On a folding spray drone this part joins a carbon tube, 30 mm outside and 27 inside, to an upright 6 mm pivot pin, and lets motor leads 8 and 2 mm thick pass through. With x along the tube from the pivot's plane, the pin stands 30 mm to one side in a fork 40.3 mm high inside; on the other side a half-round nose of 20.1 mm inner and 24 mm outer radius reaches to x = 56, and a locking sleeve closes over both, with a cone from radius 24 at x = 50 to 23.2 at 55 and then a 46.4 mm bore to x = 73, in which a 40 x 3.5 O-ring must drag. A motor at x = 355 pulls up with 117 N, and 12,000 are needed a year.

The thrust gives 42 N m at the pivot, most of which should pass into nose and sleeve. So the side towards the nose has a 20 mm radius and nests in it, while the other side rises to 24 mm and carries its half of the cone.

PA6-GF30 is moulded with slides for the tube's seat and end face. Ribs over an 18 mm radius core give the outer shape without thick walls. The tube sits 68.5 mm deep on six straight lands, with glue between them, and a 4 mm cross pin at x = 36 backs up the bond.

A web 40 mm high, braced to the body, leads to a 13 mm boss, reamed 6.03 mm for the pin. The O-ring's groove, floor radius 20.2 mm, squeezes the cord about 0.5 mm. A 27 mm hole in the end wall passes the leads.

The part in build123d (millimetres):

```python
"""Outer hinge. Ribbed ferrule, bonded and pinned to the carbon tube: the low side nests in the nose, the high side fills the sleeve."""

import math
from build123d import *

FOLD_Y = -30
DRAFT = 1
LEAST_DRAFT = 0.6
SLIDE_DRAFT = 0.52
ROOT_ROUND = 0.8
BULKHEAD = 3.5
FORK_GAP = 20.15
PIVOT_D = 6.03
NOSE_R = 24
NEST_R = 20
CONE_FROM, CONE_TO, CONE_R = 50, 55, 23.2  # the sleeve seats on this cone and wedges nose and ferrule together
RING_GROOVE = (66, 70.4)
RING_CORD = 3.5
RING_SQUEEZE = 0.5
RING_FLANGE = 22.8
OUTER_L, OUTER_R, OUTER_RIBS, TONGUE_D = 72, 18, (19, 36, 53), 13
TUBE_D = 30
TUBE_BORE = 27
BOND_PLAY = 0.4
SEAT_PLAY = 0.1
TUBE_PIN_X, TUBE_PIN = OUTER_RIBS[1], (4, 40)
CUT, KEEP = Mode.SUBTRACT, Mode.INTERSECT
X, Y, Z = Vector(1, 0, 0), Vector(0, 1, 0), Vector(0, 0, 1)
SIDES = OUTSIDE, INSIDE = (1, -1)


def tan(angle):
    return math.tan(math.radians(angle))


def corners(x, y):
    return [(-x, -y), (x, -y), (x, y), (-x, y)]


def oblong(x0, x1, y0, y1):
    return [(x0, y0), (x1, y0), (x1, y1), (x0, y1)]


def inset(points, by):
    """An outline with every edge moved inward."""
    ring = [Vector(*p) for p in points]
    sense = math.copysign(1, sum(a.cross(b).Z for a, b in zip(ring, ring[1:] + ring[:1])))
    normals = [Z.cross(b - a).normalized() * sense for a, b in zip(ring, ring[1:] + ring[:1])]
    moved = [p + (m + n) * (by / (1 + m.dot(n))) for p, m, n in zip(ring, normals[-1:] + normals, normals)]
    return [(p.X, p.Y) for p in moved]


def level(z):
    return Plane.XY.offset(z)


def across(x):
    return Plane.YZ.offset(x)


def prism(points, plane, height, draft=0.0):
    """An outline extruded from its plane; it narrows by the draft as it goes."""
    ends = [(points, 0), (inset(points, abs(height) * tan(draft)), height)]
    low, high = ([plane.from_local_coords((u, v, w)) for u, v in outline] for outline, w in ends)
    sides = [[a, b, d, c] for a, b, c, d in zip(low, low[1:] + low[:1], high, high[1:] + high[:1])]
    return Solid(Shell([Face(Wire.make_polygon(side)) for side in (low, high, *sides)])).fix()


def pad(points, plane, height, draft=0.0, mode=Mode.ADD):
    add(prism(points, plane, height, draft), mode=mode)


def parted(points, plane, height, draft=DRAFT):
    """An outline extruded to both sides of a parting plane, with draft each way."""
    return prism(points, plane, height, draft).fuse(prism(points, plane, -height, draft)).clean()


def peg(at, way, d, length, draft=0.0):
    """A round boss, pin or hole."""
    plane = Plane(Vector(*at), z_dir=way)
    return Solid.make_cone(d / 2, d / 2 - length * tan(draft), length, plane) if draft else Solid.make_cylinder(d / 2, length, plane)


def turned(profile, axis=Axis.Z, mode=Mode.ADD):
    """Revolves (radius, height) about Z, or (x, radius) about X; a third number rounds that corner."""
    with BuildSketch(Plane.XZ if axis == Axis.Z else Plane.XY, mode=Mode.PRIVATE) as section:
        Polygon(*(corner[:2] for corner in profile), align=None)
        for u, v, radius in (corner for corner in profile if len(corner) == 3):
            fillet(section.vertices().sort_by_distance((u, v, 0))[0], radius)
    revolve(section.sketch.faces(), axis, mode=mode)


def creases(part, sense=INSIDE):
    """The edges at which two faces meet in a sharp inside or outside corner."""
    sides = {}
    for face in part.faces():
        for edge in face.edges():
            sides.setdefault(edge, []).append((face.normal_at(edge @ 0.5), edge % 0.5))
    return ShapeList(edge for edge, ((a, along), *others) in sides.items() for b, _ in others if sense * a.cross(b).dot(along) > 0 and a.get_angle(b) > 25)


def tube_seat():
    """The drafted room for the tube and its glue, less six straight lands that centre it, with a lead-in."""
    depth = OUTER_L - BULKHEAD
    land = prism(oblong((TUBE_D + SEAT_PLAY) / 2, TUBE_D, -2, 2), across(BULKHEAD), depth)
    room = peg((BULKHEAD, 0, 0), X, TUBE_D + BOND_PLAY, depth, -SLIDE_DRAFT).cut(*(land.rotate(Axis.X, turn) for turn in range(30, 360, 60)))
    return room.fuse(peg((OUTER_L, 0, 0), -X, TUBE_D + 2, 2, 30))


machined = True

tongue, tall = FORK_GAP - 0.15, NOSE_R + 2
(near, far), floor = RING_GROOVE, CONE_R - RING_CORD + RING_SQUEEZE
root, flange, rim = ((near - 2.55 + (r - OUTER_R) * tan(3), r) for r in (OUTER_R, RING_FLANGE, 2 * tall))  # on the collar's flank
with BuildPart() as envelope:
    add(peg((0, 0, 0), X, 2 * NEST_R, OUTER_L))
    with BuildPart(mode=Mode.PRIVATE) as high:
        turned([(8, 0), (8, NEST_R - 1), (17, NOSE_R), (CONE_FROM, NOSE_R), (CONE_TO, CONE_R), (near, RING_FLANGE - 0.3), (near, 0)], Axis.X)
        add(parted(oblong(-5, OUTER_L + 5, -40, 0.2), Plane.XY, tall, LEAST_DRAFT), mode=KEEP)
    add(high.part)
with BuildPart() as hinge:
    turned([(0, 0), (0, OUTER_R), root, rim, (near, rim[1]), (near, 0)], Axis.X)
    add([parted(oblong(x - 1.3, x + 1.3, -tall, tall), Plane.XY, tall, LEAST_DRAFT) for x in OUTER_RIBS])
    add(parted(oblong(-1, BULKHEAD, -tall, tall), Plane.XY, tall, LEAST_DRAFT))
    add([parted(oblong(1, near - 1, y0, y1), Plane.XY, tall, LEAST_DRAFT) for y0, y1 in ((-2.4, 0.2), (-13.5, -11), (10, 12.5))])
    pad(oblong(1, near - 1, -tall, tall), level(-1.2), 2.4)
    pad(corners(tall - 1, tall - 1), across(0), near - 1, mode=KEEP)
    fillet([edge for edge in creases(hinge.part) if math.hypot(edge.center().X - TUBE_PIN_X, edge.center().Z) > TUBE_PIN[0]], ROOT_ROUND)  # not where the pin passes
    add(envelope.part, mode=KEEP)
    add(peg((TUBE_PIN_X, 0.5 - NEST_R, 0), Y, 8, 2 * NEST_R - 1))
    turned([(root[0], 0), root, flange, (near - 0.15, RING_FLANGE), (near, floor, ROOT_ROUND), (far, floor, ROOT_ROUND),
            (far + 0.15, RING_FLANGE), (OUTER_L - 0.5, RING_FLANGE), (OUTER_L, RING_FLANGE - 0.8), (OUTER_L, 0)], Axis.X)  # collar with the O-ring's groove
    add(parted(oblong(0, BULKHEAD, FOLD_Y, -6), Plane.XY, tongue, LEAST_DRAFT))  # web to the pivot
    add(parted([(1.2, FOLD_Y - 1.2), (19.5, -12.9), (19.5, -11.8), (15.8, -11.8), (-1.2, FOLD_Y + 1.2)], Plane.XY, tongue - 0.6, LEAST_DRAFT))  # brace
    add([peg((0, FOLD_Y, 0), way, TONGUE_D, tongue, LEAST_DRAFT) for way in (Z, -Z)])
    pad([(2, FOLD_Y - 5), (17, -NOSE_R + 0.5), (17, -OUTER_R + 1), (2, -OUTER_R + 1)], level(-1.2), 2.4)  # gusset
    add(tube_seat(), mode=CUT)
    if machined:
        add(peg((TUBE_PIN_X, -tall, 0), Y, TUBE_PIN[0], 2 * tall), mode=CUT)
    add(peg((BULKHEAD, 0, 0), -X, TUBE_BORE, BULKHEAD, DRAFT), mode=CUT)
    add([peg((0, FOLD_Y, 0), way, *((PIVOT_D, tall) if machined else (5.2, tall, -LEAST_DRAFT))) for way in (Z, -Z)], mode=CUT)

result = hinge.part
```
